This cradle holds the camera of a drone and tilts with it, from 24° above level to straight down. Datum: the tilt axis, x to the right along it, with x = 0 on the aircraft's centreline.

- Cameras weigh up to 2.5 kg, are up to 150 mm wide, and have their centre of mass about 40 mm above the base. They fix by a 1/4-20 screw from below, and must be shifted fore and aft to balance.
- Right side: an M3 axle screw and a spacer, whose end face is at x = 92.5.
- Left side: an M3 axle screw through a belt pulley. The pulley's mounting face is at x = −85, with M2 threads 6.5 mm either side of the axis. It drives with 0.45 N m lasting and 1.35 N m at stall.
- The ground is 75 mm below the axis when the camera is level.
- 500 a year.

The pulley and the spacer fix the two outer faces, 177.5 mm apart. Between them one strip of 2 mm aluminium 5052-H32, laser-cut and bent twice, makes floor and cheeks without any joint. This alloy bends well at the 2 mm inner radius.

The floor's top lies 49 mm below the axis. The camera's centre of mass then hangs about 9 mm under it, so the load steadies itself, and the drive has to hold only 24.5 N x 0.009 m = 0.22 N m when the lens points straight down. The underside is 24 mm off the ground when level. As the tray tilts, the floor's front or rear edge comes lower, but still clears the ground by at least 75 − √(51² + 25²) = 18 mm.

The floor is 50 mm deep. Three slots, 20 x 6.6 mm, let the screw move about 13 mm fore and aft and give a choice of sideways place. At a slot, 24.5 N in mid-span bends the floor by 1,090 N mm / 20 mm³ = 54 MPa, well below yield.

The cheeks taper to a 12 mm radius round the axle holes, which leaves room for the pulley's screws.

CAD program (CadQuery, mm):

```python
"""Tray. The pitch axis is x."""

import math
import cadquery as cq

M2_CLEAR = 2.2
M3_CLEAR = 3.2
TRAY_X, TRAY_DROP, TRAY_W, TRAY_T, TRAY_BEND, CHEEK_R, PULLEY_SCREW = (-85, 92.5), 51, 50, 2, 2, 12, 6.5
TRIPOD_SLOT = (20, 6.6)
TRIPOD_SLOTS = (-20, 2, 24)


def polar(radius, angle):
    return radius * math.cos(math.radians(angle)), radius * math.sin(math.radians(angle))


CHEEK_FOOT = TRAY_DROP - 8


def cheek_outline(plane="XY", offset=0):
    """From the bend's side up to the round top about the pivot, which is the origin."""
    reach = math.hypot(TRAY_W / 2, CHEEK_FOOT)
    x, y = polar(CHEEK_R, math.degrees(math.acos(CHEEK_R / reach) - math.atan2(CHEEK_FOOT, TRAY_W / 2)))
    return (
        cq.Workplane(plane)
        .workplane(offset=offset)
        .moveTo(-x, y)
        .lineTo(-TRAY_W / 2, -CHEEK_FOOT)
        .lineTo(-TRAY_W / 2, -TRAY_DROP)
        .lineTo(TRAY_W / 2, -TRAY_DROP)
        .lineTo(TRAY_W / 2, -CHEEK_FOOT)
        .lineTo(x, y)
        .threePointArc((0, CHEEK_R), (-x, y))
        .close()
    )


PULLEY_SCREWS = [(PULLEY_SCREW, 0), (-PULLEY_SCREW, 0)]

width, middle = TRAY_X[1] - TRAY_X[0], sum(TRAY_X) / 2
inside = (
    cq.Workplane("XY", origin=(middle, 0, 0))
    .box(width - 2 * TRAY_T, 2 * TRAY_W, 2 * (TRAY_DROP - TRAY_T))
    .edges("|Y")
    .fillet(TRAY_BEND)
)
tray = (
    cq.Workplane("XY", origin=(middle, 0, 0))
    .box(width, 2 * TRAY_W, 2 * TRAY_DROP)
    .edges("|Y")
    .fillet(TRAY_BEND + TRAY_T)
    .cut(inside)
    .intersect(cheek_outline("YZ", -width).extrude(2 * width))
)
tray = (
    tray.copyWorkplane(cq.Workplane("YZ"))
    .circle(M3_CLEAR / 2)
    .cutBlind(width, both=True)
    .copyWorkplane(cq.Workplane("YZ"))
    .pushPoints(PULLEY_SCREWS)
    .circle(M2_CLEAR / 2)
    .cutBlind(-width)
    .copyWorkplane(cq.Workplane("XY"))
    .pushPoints([(x, 0) for x in TRIPOD_SLOTS])
    .slot2D(*TRIPOD_SLOT, angle=90)
    .cutBlind(-TRAY_DROP)
)

result = tray
```
